A wireless charging receiver has its coil and a 100 mm ferrite disc at the bottom, and a circuit board above them on 22 mm standoffs. Stray field at 200 kHz must be kept off the board, and the coil's heat, up to 6 W, needs somewhere to spread.

Measure from the coil's centre. The case is 120 x 108 mm inside, with a 12.5 mm square taken out of each corner. Four bosses with M3 threads stand at (±54, ±35) mm, their tops level with the ferrite's upper face. The standoffs for the board screw into them. The coil's two ends, 2.5 mm thick, rise to the board near (-22, 4) and (-47.6, -4) mm and are live at 200 kHz. The receiver flies, so grams count. We make 20 a year.

At 200 kHz current in aluminium keeps to a skin of about 0.25 mm. A 1 mm sheet is four skins thick, so hardly any field gets through, and it is stiff enough to lie flat on the ferrite and draw off its heat. Aluminium 5052 conducts well for both jobs and weighs little.

The outline follows the case with 1 mm of clearance: 118 x 106 mm, with the corners notched. It rests on the four bosses as well as on the ferrite, and the standoffs clamp it through 3.4 mm holes, so it needs no screws of its own. Bosses and ferrite never come out at quite the same height, so a film of heat-conducting silicone goes between ferrite and sheet; left dry, a gap there would hold the heat back.

Each coil end passes a 9 mm hole, which leaves about 3 mm of air between wire and metal. The sheet is laser cut and deburred, since the wire has no sleeve and a burr could cut the enamel of its strands as it is passed through.

The model, in CadQuery:

```python
"""Shield."""

import cadquery as cq

M3_CLEAR = 3.4
WALL = 2
RX = (124, 112, 59)
RX_NOTCH = 12.5
TAIL_R = 4
RX_COIL = (22, 3.2, 8, 31)  # inner radius, pitch, turns, tail
SHIELD_T = 1
RX_POSTS = [(sx * 54, sy * 35) for sx in (1, -1) for sy in (1, -1)]


def notched(size, notch, thickness, inset=0):
    """A box's plan with a square notch at each corner for its screws."""
    wide = cq.Workplane("XY").rect(size[0] - 2 * inset, size[1] - 2 * (notch + inset)).extrude(thickness)
    deep = cq.Workplane("XY").rect(size[0] - 2 * (notch + inset), size[1] - 2 * inset).extrude(thickness)
    return wide.union(deep).edges("|Z").fillet(1.5)


def coil_tails(coil):
    inner, pitch, turns, _ = coil
    return [(-inner, TAIL_R), (-inner - turns * pitch, -TAIL_R)]


shield = (
    notched(RX, RX_NOTCH, SHIELD_T, WALL + 1)
    .faces(">Z")
    .workplane(origin=(0, 0, SHIELD_T))
    .pushPoints(RX_POSTS)
    .hole(M3_CLEAR)
    .pushPoints(coil_tails(RX_COIL))
    .hole(2 * 4.5)
)

result = shield
```
